- Hangs a float under the arm of a drone that lands on water.
- Datum: the arm's axis, at the float's centre. The arm is a round aluminium tube, 30 mm outside, and may not be drilled here.
- The float's head is a flat 3 mm plate whose top lies 20 mm below the axis. It has two 4.5 mm holes, 14 mm to each side of the arm, for M4 screws from below.
- A motor's spinning bell begins 14 mm further out along the arm, 30 mm above the axis.
- Landing pushes the float up with 115 N.
- The float's place along the arm is set at assembly.
- Salt water and spray. Sixty a year.

An arm that may not be drilled calls for a slit ring. I mill it from 6061-T6 as one 12 mm thick outline, then slit, drill and anodise it.

The ring has a 30 mm bore and a 3.5 mm wall. Two ears on top, with a 2.5 mm slit between them, are drawn together by one M4 screw. They end 27 mm above the axis, below the motor's bell, and the 12 mm thickness keeps 8 mm from it along the arm.

Below, the ring grows into a square foot, 37 mm wide, with its flat face 20 mm under the axis. The landing load therefore goes from the plate straight into the foot and the ring, and doesn't pull on the screws. Two M4 threads, 8.2 mm deep at ±14 mm, hold the plate; their drillings stop just short of the bore.

The part in OpenSCAD (millimetres):

```openscad
// Float clamp: y is up, and z runs outward along the arm's axis from the clamp's inner face, 6 mm short of the float's centre.

$fn = 96;

CLEAR = 4.5;
ARM_D = 30;
CLAMP_T = 12;
SLIT = 2.5;
PINCH = 4;
EAR_W = 16;
EAR_SCREW = 4;  // screw and top from the ring's outside
EAR_TOP = 8.5;
CORNER_R = 3;
FLOAT_CLAMP_R = 18.5;
FLOAT_FOOT = 20;
FLOAT_FOOT_SCREW = 14;
FOOT_R = 1.5;
eps = 0.01;

// A hole along z, open at its start.
module bore(d, depth) {
    translate([0, 0, -eps]) cylinder(d = d, h = depth + eps);
}

// The two ears of a slit clamp, as one outline.
module ears(ring_r) {
    offset(r = 2) offset(delta = -2)
        translate([-EAR_W / 2, 0]) square([EAR_W, ring_r + EAR_TOP]);
}

module foot() {
    hull() {
        for (side = [-1, 1])
            translate([side * (FLOAT_CLAMP_R - FOOT_R), FOOT_R - FLOAT_FOOT]) circle(FOOT_R);
        translate([-FLOAT_CLAMP_R, -1]) square([2 * FLOAT_CLAMP_R, 1]);
    }
}

module slit_and_pinch(d, ring_r) {
    bore(d, CLAMP_T + eps);
    translate([-SLIT / 2, 0, -eps])
        cube([SLIT, ring_r + EAR_TOP + eps, CLAMP_T + 2 * eps]);
    // The pinch screw's head bears on the +x ear.
    translate([EAR_W / 2, ring_r + EAR_SCREW, CLAMP_T / 2]) rotate([0, -90, 0]) {
        bore(CLEAR, EAR_W / 2);
        bore(PINCH, EAR_W + eps);
    }
}

module float_clamp_outline() {
    offset(r = -CORNER_R) offset(delta = CORNER_R) union() {
        circle(FLOAT_CLAMP_R);
        ears(FLOAT_CLAMP_R);
        foot();
    }
}

difference() {
    linear_extrude(CLAMP_T) float_clamp_outline();
    slit_and_pinch(ARM_D, FLOAT_CLAMP_R);
    for (side = [-1, 1])
        translate([side * FLOAT_FOOT_SCREW, -FLOAT_FOOT, CLAMP_T / 2]) rotate([-90, 0, 0]) {
            bore(4, 8.2);
            bore(3.3, 10);
        }
}
```
